- Holds a protective hood above a safety laser scanner, leaving a slot for its beam.
- Heights are from the floor, widths from the post's centre line.
- The scanner sits in a hollow post whose top is at 245 mm. Its M5 screws come through the post's 3 mm wall at ±25, height 220.
- The hood, of 3 mm wall, starts at 281 and ends at 350. Its M5 screws are at ±25, height 315, put in from outside.
- Two 5 mm struts, welded into the hood's front corners, reach down through the slot to 230. They stand at ±65, 130 mm in front of the scanner's mounting face.
- The scanner sees 275°; its beam's axis is 54 mm in front of its mounting face.
- Load: the hood, about 1.5 kg, and a level knock of 200 N at its top.
- 300 a year, for a dusty hall.

Anything that crosses the slot hides part of the scanner's view, so the support belongs in the 85° that it cannot see. At the mounting face this blind sector is 2 × 54 × tan 42.5° = 99 mm wide. An 80 mm plate stays inside it. The hood's two front struts do not: 100 mm from the beam's axis, each hides about 3° of the view, which 1.4 m out is a strip 70 mm wide, enough to hide a leg. The spine is sized to take the knock without them, so they must be left off the hood.

The knock acts 105 mm above the post: 21 N m over a section of 80 × 6.35 mm is 39 MPa. Plate of 3 mm would see about 175.

The piece is a flat S235 rectangle, 145 mm high, clamped between scanner and post wall by the scanner's own screws through two 5.5 mm holes. The upper pair is tapped M5 through the 6.35 mm, so the hood needs no nuts inside. It is laser cut, tapped and powder coated.

The part in CadQuery (millimetres):

```python
"""Hood spine. It carries the hood over the scanner's slot."""

import cadquery as cq

CLEAR = {3: 3.4, 4: 4.5, 5: 5.5, 6: 6.6, 8: 9, 10: 11}
POST_H = 245
SPINE_W, SPINE_T, SPINE_FROM, SPINE_TO, HOOD_SCREW_Z = 80, 6.35, 190, 335, 315
SCANNER_H = 50
SCANNER_SCREWS = 50


def scanner_screws(z):
    return [(s * SCANNER_SCREWS / 2, z) for s in (-1, 1)]


result = (
    cq.Workplane("YZ")
    .center(0, (SPINE_FROM + SPINE_TO) / 2)
    .rect(SPINE_W, SPINE_TO - SPINE_FROM)
    .extrude(SPINE_T)
    .edges("|X")
    .fillet(5)
    .copyWorkplane(cq.Workplane("YZ"))
    .pushPoints(scanner_screws(POST_H - SCANNER_H / 2))
    .circle(CLEAR[5] / 2)
    .cutBlind(SPINE_T)
    .copyWorkplane(cq.Workplane("YZ"))
    .pushPoints(scanner_screws(HOOD_SCREW_Z))
    .circle(5 / 2)
    .cutBlind(SPINE_T)
)
```
